A battery pack sits low in each hull of a small electric boat, straight above the bilge pump. This part locates the pack.

Requirements, measured from the pack's centre:
- Pack: 320 × 135 × 180 mm high, 10.8 kg; 138 N downward with the boat heaving.
- Support: the top edges of two plywood boards, each 9 mm thick, with their middles 159.5 mm fore and aft of centre.
- A 38 mm webbing strap runs round pack and support at the centre.
- The pump below must lift out straight up once the pack is removed. With its foot and hose barb it fills 42 to 146 mm aft of centre, and from 52 mm inboard to 8 mm outboard; fingers must reach down beside it.
- Damp, salty air; spilled water must not stay under the pack.
- 40 a year.

What is needed is a shallow tray with a large hole, stiff enough to span two boards. It is cut from 1.9 mm 5052 sheet and folded up on four sides to 30 mm.

Outside it measures 328 × 143, which leaves the pack about 2 mm all round: easy to lower in, yet unable to shift. The length also brings its ends over both boards, where it is bonded.

The window runs from 37 to 149 mm aft of centre and is 116 wide. That clears the pump by 3 to 5 mm lengthwise and 6 inboard, and leaves 50 outboard for fingers. Being centred, it suits either hull. It starts 18 mm behind the strap's edge, so the strap passes under whole sheet.

Beside the window the folded sides carry the load. Taken alone they see 138 × 310 / 8 / 570 mm³ = 9 MPa. The corners stay open, so water drains and no welding is needed.

CAD program (CadQuery, mm):

```python
"""Battery cradle."""

import cadquery as cq

THIN = 1.9
BEND_R = 2.5
CRADLE = (328, 143)
CRADLE_H = 30
PUMP_WINDOW = (93, 0, 112, 116)

setback = THIN + BEND_R
halves = [size / 2 - setback for size in CRADLE]


def channel(plane, flat, along):
    """The floor with a wall folded up at each end of it; flat and along are half lengths."""
    outer = flat + setback
    inner = flat + BEND_R
    return (
        cq.Workplane(plane)
        .moveTo(-flat, 0)
        .lineTo(flat, 0)
        .tangentArcPoint((outer, setback), relative=False)
        .lineTo(outer, CRADLE_H)
        .lineTo(inner, CRADLE_H)
        .lineTo(inner, setback)
        .tangentArcPoint((flat, THIN), relative=False)
        .lineTo(-flat, THIN)
        .tangentArcPoint((-inner, setback), relative=False)
        .lineTo(-inner, CRADLE_H)
        .lineTo(-outer, CRADLE_H)
        .lineTo(-outer, setback)
        .tangentArcPoint((-flat, 0), relative=False)
        .close()
        .extrude(along, both=True)
    )


x, y, length, width = PUMP_WINDOW
window = cq.Workplane("XY").center(x, y).rect(length, width).extrude(THIN)

result = (
    channel("XZ", halves[0], halves[1])
    .union(channel("YZ", halves[1], halves[0]))
    .cut(window)
)
```
